Two fuses in a car's engine bay need a cover that shows them, keeps splashes off and stays attached when open. Measure z from the deck it shuts on, with x and y from the unit's axis. The fuse heads, 19.1 x 5.1 mm, lie at y = -10.3 and -3.8 and reach z = 5.5. Round them runs an O-ring of 1.5 mm cord, centred at z = 1.15. Its groove floor follows a 12.95 mm radius about (0, -6), cut by a 16.95 mm radius about (0, -13.5) and a flat at y = -16.45, with 3.45 mm corners. A guide 5.6 mm wide stands at the flat, out to y = -16.85 and up to z = 5.2. Two hinge lugs, 3 mm wide, stand at x = 12.5 and x = -11.2, with 2.6 mm holes at y = 15.9, z = 3.7. Fingers open it with 3 to 15 N, and no separate latch is wanted. It sees -40 to +85 °C; 50,000 a year are needed.

Clear polycarbonate shows the fuses and stands the heat. The lid is moulded as a cup with 1.3 mm walls, and an apron reaches back to the hinge.

The cup's inside follows the groove floor at a distance of 1.25 mm, so the 1.5 mm cord is squeezed by about 0.25 mm. That seals the fuses, and its friction holds the lid shut. A chamfer inside the rim leads it over the cord. The ceiling is at z = 5.7, 0.2 mm above the fuses, which keeps them from creeping out. Finger lips stand 1 mm out on both sides.

Both 2.3 mm pivots point the same way, so the lid slides into its lugs sideways without being spread. One pivot ends in a head set off by 0.55 mm behind a neck thinned to 1.7 mm. The neck bends as the head snaps through its lug, and the head is then meant to keep the lid on at any angle. A tooth beside the other lug backs it up when the lid is shut.

CAD program (build123d, mm):

```python
"""Lid. The deck it shuts on is at z = 60 here, so take 60 off for the brief's z; x and y are the same."""

from build123d import *

DRAFT, ROOT_R = 0.6, 0.4
UP = (Align.CENTER, Align.CENTER, Align.MIN)
CAN_H = 35
SKIRT_PLAY = 0.25
DECK_TOP = 60
SKIRT_T = 0.9
CAP_H = CAN_H + 2 * (SKIRT_PLAY + SKIRT_T)
HINGE_Y = 15.9
HINGE_Z = 63.7
PIVOT_D = 2.3
PIVOT_L = 5
LUGS, LUG_W, LUG_R, LUG_GAP = (12.5, -11.2), 3, 2.5, 0.25
LID_TOP, LID_T, LID_R, LID_Y, LID_FLAT = 67, 1.3, 15.5, -6, -19
ARCH_R, ARCH_TOP, BLEND_R = 19.5, 6, 6
APRON_T, APRON_END, BULGE_R, BULGE_END = 1.9, 13.1, 6.5, 15.8
SLOPE_FROM, RIBS, RIB_T = 1.5, (9, -6.8), 2.4
LIP_X, LIP_Y, LIP_L, LIP_T = 16.5, -8.3, 11.6, 1.6
TOOTH_W, TOOTH_END, TOOTH_TOP, HEEL, LID_EDGE_R = 1.1, 14, 62.8, 2, 0.6
LEAD_IN, LEAD_IN_L, BARB, BARB_NECK_D, BARB_NECK_L = 0.45, 0.75, 0.55, 1.7, 2.5


def outline(corners):
    """A face from corners (x, y) or (x, y, radius)."""
    with BuildSketch(mode=Mode.PRIVATE) as face:
        Polygon(*[c[:2] for c in corners], align=None)
        for x, y, radius in (c for c in corners if len(c) == 3):
            fillet(face.vertices().sort_by_distance((x, y))[0], radius)
    return Face(face.face().outer_wire()) if face.face().normal_at().Z > 0 else -face.face()


def drafted(sketch, z0, z1, angle=DRAFT):
    """Prisms from z0 to z1 whose sides lean in; a negative angle leans them out."""
    foot = Plane((0, 0, z0), z_dir=(0, 0, z1 - z0))
    prisms = [Solid.extrude(Pos(0, 0, z0) * face, (0, 0, z1 - z0)) for face in sketch.faces()]
    return [prism.draft(prism.faces().filter_by(Plane.XY, reverse=True), foot, angle) for prism in prisms]


def oval(inset):
    """The outline of the lid's cup, drawn in by inset."""
    with BuildSketch(mode=Mode.PRIVATE) as face:
        with Locations((0, LID_Y)):
            Circle(LID_R - inset)
        with Locations((0, ARCH_TOP - ARCH_R)):
            Circle(ARCH_R - inset, mode=Mode.INTERSECT)
        split(bisect_by=Plane.XZ.offset(-LID_FLAT - inset), keep=Keep.BOTTOM)
        fillet([v for v in face.vertices() if abs(v.Y - LID_Y) > 0.1], BLEND_R - inset)
    return face.sketch


def footprint(inset, bulge=True):
    """The lid's cup with the apron that reaches to the hinge."""
    with BuildSketch(mode=Mode.PRIVATE) as face:
        add(oval(inset))
        with Locations((0, (LID_Y + APRON_END) / 2)):
            Rectangle(2 * (LID_R - inset), APRON_END - LID_Y)
        if bulge:
            with Locations((0, BULGE_END - BULGE_R)):
                Circle(BULGE_R)
    return face.sketch


def make_knuckle(foot, radius=LUG_R):
    """A round-topped hinge lug that rises from z = foot."""
    with BuildPart(mode=Mode.PRIVATE) as lug:
        with BuildSketch(Plane.XY.offset(foot)):
            with Locations((0, HINGE_Y)):
                Rectangle(LUG_W, 2 * radius)
        extrude(amount=HINGE_Z + radius - foot, taper=DRAFT)
        fillet(lug.edges().filter_by(Axis.X).group_by(Axis.Z)[-1], radius - 0.15)
    return lug.part


KNUCKLES = [x - LUG_W - LUG_GAP for x in LUGS]
SLOPE = Plane((0, SLOPE_FROM, LID_TOP), x_dir=(1, 0, 0), z_dir=(0, LID_TOP - DECK_TOP - APRON_T - 0.3, APRON_END - SLOPE_FROM))


def make_pivot(barbed):
    """A hinge pin along Z, from the middle of its knuckle; the lid lies toward -X."""
    tip, catch = LUG_W / 2 + PIVOT_L, 1.5 * LUG_W + 2 * LUG_GAP
    with BuildPart(mode=Mode.PRIVATE) as pivot:
        Cylinder(PIVOT_D / 2, catch - BARB_NECK_L if barbed else tip, align=UP)
        if barbed:  # the inner pin's head is set off to one side; the pin bends by 0.25 and snaps through its lug, so that the open lid stays on
            with BuildSketch(Plane.XY.offset(catch - BARB_NECK_L)):
                Circle(PIVOT_D / 2)
            with BuildSketch(Plane(((BARB_NECK_D - PIVOT_D) / 2, 0, catch))):
                Circle(BARB_NECK_D / 2)
            loft()
            with Locations((-BARB, 0, catch)):
                Cone(PIVOT_D / 2, PIVOT_D / 2 - ROOT_R, tip - catch, align=UP)
        fillet(pivot.edges().sort_by(Axis.Z)[-1], ROOT_R)
    return pivot.part


with BuildPart() as lid:
    add(drafted(footprint(0, bulge=False), DECK_TOP, LID_TOP))
    fillet(lid.edges().group_by(Axis.Z)[-1], LID_EDGE_R)
    split(bisect_by=SLOPE, keep=Keep.BOTTOM)
    with BuildSketch(mode=Mode.PRIVATE) as bays:  # between the four gussets
        with Locations((0, ARCH_TOP)):
            Rectangle(2 * (LID_R - LID_T), 2 * (ARCH_TOP - LID_Y - 2))
        add(oval(0.05), mode=Mode.SUBTRACT)
        with Locations(*[(x, 0) for x in RIBS]):
            Rectangle(RIB_T, CAP_H, mode=Mode.SUBTRACT)
    add(drafted(bays.sketch, DECK_TOP + APRON_T, LID_TOP, -DRAFT), mode=Mode.SUBTRACT)
    with BuildSketch(Plane.XY.offset(DECK_TOP)):
        with Locations((0, BULGE_END - BULGE_R)):
            Circle(BULGE_R)
        split(bisect_by=Plane.XZ.offset(1 - APRON_END), keep=Keep.BOTTOM)
    extrude(amount=APRON_T)
    with BuildSketch(Plane.YZ.offset(LUGS[0] + LUG_W / 2 + LUG_GAP)):  # tooth beside the outer lug
        add(outline([(APRON_END - 1, DECK_TOP), (TOOTH_END, DECK_TOP), (TOOTH_END, DECK_TOP + LIP_T), (APRON_END, TOOTH_TOP), (APRON_END - 1, TOOTH_TOP)]))
    extrude(amount=TOOTH_W)
    with BuildSketch(Plane.XY.offset(DECK_TOP)):  # finger lips
        with Locations((0, LIP_Y)):
            Rectangle(2 * LIP_X, LIP_L)
        chamfer(vertices(), 1.2)
    extrude(amount=LIP_T)
    for x in KNUCKLES:
        knuckle = make_knuckle(DECK_TOP)
        add(Pos(x, 0, 0) * knuckle.chamfer(HEEL, None, [knuckle.edges().group_by(Axis.Z)[0].sort_by(Axis.Y)[-1]]))
        with BuildSketch(Plane.XY.offset(DECK_TOP)):
            with Locations((x, APRON_END)):
                Rectangle(LUG_W - 0.2, 2 * LUG_R)
        extrude(amount=APRON_T + 1)
        with Locations(Plane.YZ.offset(x)), Locations((HINGE_Y, HINGE_Z)):
            add(make_pivot(barbed=x == KNUCKLES[1]))
    with BuildPart(mode=Mode.SUBTRACT):
        with BuildSketch(Plane.XY.offset(DECK_TOP)):
            add(oval(LID_T))
        hollow = extrude(amount=LID_TOP - LID_T - DECK_TOP, taper=DRAFT)
        fillet(hollow.edges().group_by(Axis.Z)[-1], ROOT_R)
        split(bisect_by=SLOPE.offset(-LID_T), keep=Keep.BOTTOM)
    rim = lid.faces().sort_by(Axis.Z)[0]
    chamfer(rim.inner_wires()[0].edges(), LEAD_IN, LEAD_IN_L, reference=rim)

result = lid.part
```
